- Lower half of a small charging adaptor that clips on to the rear of a pool vacuum, on land.
- Datum: the centre of the vacuum's rear face; s points away from it, y to its left, z up.
- Vacuum: notches left and right bear at s = -9. The surface there is at 30.5 mm radius and the notch floor at 29.3 mm; each lies between cheeks 11.6 mm apart. Contact heads stand 1.5 mm proud at y = ±6. A post 3.6 mm across and 4.6 mm long stands at y = -15.
- Inside: two sprung pins, 2 mm across, with a collar 3.8 mm across from s = 3.8 to 4.85; a 5.5 x 2.1 mm jack, 11 x 14.5 x 9 mm, opening to the left.
- The upper half meets it at z = 0 and is never reopened.
- A straight pull of about 15 N should free the adaptor.
- 12 V, 1 A; splashes and sun.
- 40,000 a year.

Splitting the adaptor at z = 0 lets the pins drop into half-round seats and the jack into a rectangular pocket, where the upper half shuts them in. ASA welds to itself and stands the sun, so the halves are moulded in it and welded.

The half is a shallow dome with 1.6 mm walls, widened on one side into a box for the jack. The pins' collars sit between the front wall and a rib, with about 0.45 mm of play, so the springs' push goes into the rib. Half a hole of 3.9 mm at y = -15 takes the vacuum's post; turned over, the adaptor meets the post with solid wall.

Two arms reach forward to the notches. Each half carries 5.6 mm of their width, which leaves 0.2 mm to each cheek. Their barbs are 0.4 mm deep and slope 22°, so a straight pull spreads the arms. The 15 N is an estimate to be tested.

Splashes can get in by the jack's opening or the post's hole. With a closed floor they would stand about 10 mm deep and wet the jack, so a 5 mm hole drains the half at s = 6.5, y = 0. It runs on 3 mm up into the rib's foot, so that both sides of the rib empty.

The model, in FreeCAD:

```python
"""Lower base half. x points forward, against the brief's s: the vacuum's rear face is at x = -157, so s = -157 - x. y and z are the brief's."""

import math
import FreeCAD as App
import Part
from FreeCAD import Vector

CAP_FACE_X = -157
CAP_PROFILE = [(-134.5, 38), (-142, 35), (-154, 26), (CAP_FACE_X, 18)]
CONTACT_Y = 6
NOTCH_X = -148
KEY_Y = -15
KEY_D = 3.6
BASE = [(-159, 22, 15), (-166, 18, 13.5), (-171, 12.5, 10.5), (-173, 8.5, 7.5)]  # x, half width, half height
BASE_WALL, ARM_HALF, JACK_Y, JACK_X = 1.6, 5.6, 26, -166.4
BARB_DEPTH, BARB_SLOPE = 0.4, 22  # the arms' barbs slope toward the base, so that a pull of about 15 N takes it off
JACK_SIZE, JACK_BORE, JACK_OFF = (11, 14.5, 9), 6.4, -1  # socket for a 5.5 x 2.1 plug with a 12 mm barrel, on its side
X, Y, Z = Vector(1, 0, 0), Vector(0, 1, 0), Vector(0, 0, 1)


def tan(degrees):
    return math.tan(math.radians(degrees))


def between(x, x0, x1, v0, v1):
    return v0 + (v1 - v0) * (x - x0) / (x1 - x0)


def peg(at, way, d, length, draft=0.0):
    """A round pin or hole from a point; it narrows along its way by the draft."""
    if draft:
        return Part.makeCone(d / 2, d / 2 - length * tan(draft), length, Vector(*at), way)
    return Part.makeCylinder(d / 2, length, Vector(*at), way)


def rectangle(centre, along, across, length, t):
    u, v = along * (length / 2), across * (t / 2)
    corners = [centre - u - v, centre + u - v, centre + u + v, centre - u + v]
    return Part.makePolygon(corners + corners[:1])


def fin(at, way, along, length, t, height, draft=0.8):
    """A rib or block on a rectangle about a point; it narrows along its way by the draft."""
    foot, across, less = Vector(*at), way.cross(along), 2 * height * tan(draft)
    return Part.makeLoft([rectangle(foot, along, across, length, t),
                          rectangle(foot + way * height, along, across, length - less, t - less)], True, True)


def tapered(points, height, draft):
    """A prism up from a counterclockwise outline; its sides lean inward by the draft."""
    inset, top = height * tan(draft), []
    for k, point in enumerate(points):
        m = Z.cross((point - points[k - 1]).normalize())
        n = Z.cross((points[(k + 1) % len(points)] - point).normalize())
        top.append(point + (m + n) * (inset / (1 + m.dot(n))) + Z * height)
    return Part.makeLoft([Part.makePolygon(p + p[:1]) for p in (points, top)], True, True)


def base_dome(inset):
    rows = [(x - inset * (k == 0) + inset * (k > 1) * (k - 1) / 2, a - 1.15 * inset, b - inset) for k, (x, a, b) in enumerate(BASE)]
    ellipses = [Part.Ellipse(Vector(x, -a, 0), Vector(x, 0, -b), Vector(x, 0, 0)) for x, a, b in rows]
    dome = Part.makeLoft([Part.Wire([e.toShape()]) for e in ellipses], True, False, False, 8)
    x0, x1 = rows[0][0], rows[-1][0]
    return dome.common(fin(((x0 + x1) / 2, 0, -1), Z, X, x0 - x1 - 0.02, 80, 20))


def base_outside():
    """The upper one of two halves, parted on z = 0. Pins and jack locate them for welding; the weld's ridge is left off."""
    x0 = BASE[0][0]
    (xa, ra), (xb, rb) = CAP_PROFILE[1:3]
    hook = between(NOTCH_X, xa, xb, ra, rb)
    barb = [(NOTCH_X + 0.05 + depth / tan(BARB_SLOPE), hook - depth) for depth in (-0.15, BARB_DEPTH)]
    arm = [(x0 - 0.1, 19), (xb - 0.9, rb + 0.1), *barb, (NOTCH_X + 4.4, hook + 4),
           (NOTCH_X + 3.2, hook + 4.9), (xb - 2.2, rb + 1.2), (x0 - 2.3, 19)]
    block = fin((JACK_X, JACK_Y / 2 + 2, -1), Z, X, JACK_SIZE[0] + 3.6, JACK_Y - 4, JACK_SIZE[2] / 2 + 2.8, 1)
    half = base_dome(0).fuse(block).removeSplitter()
    for side in (-1, 1):
        outline = [Vector(x, side * y, 0) for x, y in arm[::side]]
        half = half.fuse(tapered(outline, ARM_HALF, 0.7))
    half = half.common(Part.makeBox(60, 100, 30, Vector(-190, -50, 0)))
    return half.removeSplitter()


def base_rooms():
    x0 = BASE[0][0]
    return [
        base_dome(BASE_WALL).cut(fin((x0 - 3.7, 0, 16), -Z, X, 1.6, 60, 18, 0.7)),  # a rib backs the pins' collars
        fin((JACK_X, JACK_Y - BASE_WALL - JACK_SIZE[1] / 2, -1), Z, X, JACK_SIZE[0] + 0.4, JACK_SIZE[1] + 0.3, JACK_SIZE[2] / 2 + 1.1),
        peg((JACK_X + JACK_OFF, JACK_Y - 3, 0), Y, JACK_BORE, 4),
        peg((x0 + 1, KEY_Y, 0), -X, KEY_D + 0.3, BASE_WALL + 1.2),
        *(peg((x0 + 1, side * CONTACT_Y, 0), -X, 2.2, 7) for side in (-1, 1))]


half = base_outside().cut(base_rooms())
half = half.cut(peg((CAP_FACE_X - 6.5, 0, 16), -Z, 5.2, 6, 1))  # drain, through the floor and the rib's foot; the half is still upside down here
half = half.removeSplitter()

result = half.mirror(Vector(0, 0, 0), Z)
Part.show(result)
```
